This part guides a sliding contact finger, 22 mm across and 36 mm long, on a tap changer's shaft and takes 500 A from it. Measured back from the finger's tip, an upright 4 mm stop pin stands at 14.5 mm, a louvre contact band at 25 to 33 mm and the seat of its 91 N spring at 40 mm; from the finger's axis, an insulating cheek lies 16 mm to the left or right (M6 screws 24.3 back, 21 up and 34.3 back, 20 down) and either a copper link 43 mm below (M8, 22.3 back) or a lead lug 30 mm above (M6, 35.3 back). It must clear fixed contacts at 178 mm radius around the shaft's axis, which lies 175.3 mm back and 30 mm away from the cheek, in oil at up to 90 °C; 1,800 a year.

The holder is guide, spring seat and conductor in one, so it is a solid block of ETP copper, 34 x 32 x 73 mm. All its outer faces are flat, so it is sawn from bar and drilled. Silver plating keeps the resistance low where the louvre band slides and where link and lug are clamped.

A 22 mm bore, 31 mm deep, guides the finger and leaves a 3 mm floor for the spring, with a 6 mm hole through it. Around bore and hole the copper is thinnest: 34 x 32 − 22 x 31 − 6 x 3 = 388 mm², so 500 A gives 1.3 A/mm².

The hole lets the oil behind the finger in and out. With a closed floor, the oil can pass only through the finger's running gap, about 0.05 mm all round. When the finger then springs out, the suction behind it takes up to about half of the spring's 91 N; when a fixed contact pushes it in, even 91 N beyond the spring's force moves it at only about 3 mm/s in oil at 40 °C, so it may arc or jam during a tap change. With the hole, the same 91 N on the finger's 380 mm² gives 2.4 bar, which drives the oil through the hole's 28 mm² at about 14 m/s. The finger then moves at 14 x 28 / 380 = 1 m/s, or 1 mm in 1 ms, while a tap change takes tens of ms. The hole is on the bore's axis and stays within the spring's inner diameter of 8.4 mm, so the spring keeps its whole seat.

The front face stops 9 mm behind the finger's tip. Its outer corner then turns at a radius of 172.5 mm, 5.5 mm inside the fixed contacts.

The two M6 threads for the cheek go right through the width, so the same block fits a cheek on either side. Each block also has both the M8 thread below and the M6 above. One part number then serves all six places. The 4 mm pin hole crosses the bore from the top.

CAD program (OpenSCAD, mm):

```openscad
// Finger holder. x counts outward from the shaft's axis, with the
// finger's tip at TIP_X; y and z count from the finger's axis, z upward.

$fn = 96;
eps = 0.01;

PITCH = [[6, 1], [8, 1.25]];
CORE = [[6, 5], [8, 6.8]];
PAD_R = 178;
CHEEK_IN = 46;
SEAT_Z = -43;
FINGER_D = 22;
NOSE_R = 12;
FINGER_Y = 30;
MOUTH = 9;
FINGER_PIN = 14.5;
SOCKET = 40;
VENT_D = 6;  // within the spring's inner diameter of 8.4
TIP_X = sqrt(pow(PAD_R - NOSE_R, 2) - pow(FINGER_Y, 2)) + NOSE_R;
HOLDER_TOP = 30;
HOLDER_BOLT_X = 153;
HOLDER_LUG_X = 140;
CHEEK_SCREWS = [[151, 21], [141, -20]];

module block(x0, x1, y0, y1, z0, z1) {
    translate([x0, y0, z0])
        cube([x1 - x0, y1 - y0, z1 - z0]);
}

// Holes go down from the origin.
module drilled(d, depth, point = false) {
    tip = point ? 0.3 * d : 0;
    rotate_extrude()
        polygon(concat(
            [[0, eps], [d / 2, eps], [d / 2, -depth]],
            [[0, -depth - tip]]
        ));
}

// Blind threads, drilled three pitches deeper.
module tapped(d, depth) {
    r = lookup(d, CORE) / 2;
    deep = depth + 3 * lookup(d, PITCH);
    rotate_extrude()
        polygon([
            [0, eps], [d / 2, eps], [d / 2, -depth],
            [r, -depth], [r, -deep], [0, -deep - 0.6 * r]
        ]);
}

difference() {
    block(TIP_X - SOCKET - 3, TIP_X - MOUTH,
          FINGER_Y - CHEEK_IN, CHEEK_IN - FINGER_Y,
          SEAT_Z, HOLDER_TOP);

    translate([TIP_X, 0, 0])
        rotate([0, 90, 0])
            drilled(FINGER_D, SOCKET);

    // Lets the oil behind the finger through the floor.
    translate([TIP_X, 0, 0])
        rotate([0, 90, 0])
            drilled(VENT_D, SOCKET + 4);

    translate([TIP_X - FINGER_PIN, 0, HOLDER_TOP])
        drilled(4, 47, point = true);

    for (s = CHEEK_SCREWS)
        translate([s[0], CHEEK_IN, s[1]])
            rotate([-90, 0, 0])
                drilled(6, 2 * CHEEK_IN);

    translate([HOLDER_LUG_X, 0, HOLDER_TOP])
        tapped(6, 12);

    translate([HOLDER_BOLT_X, 0, SEAT_Z])
        rotate([180, 0, 0])
            tapped(8, 13);
}
```
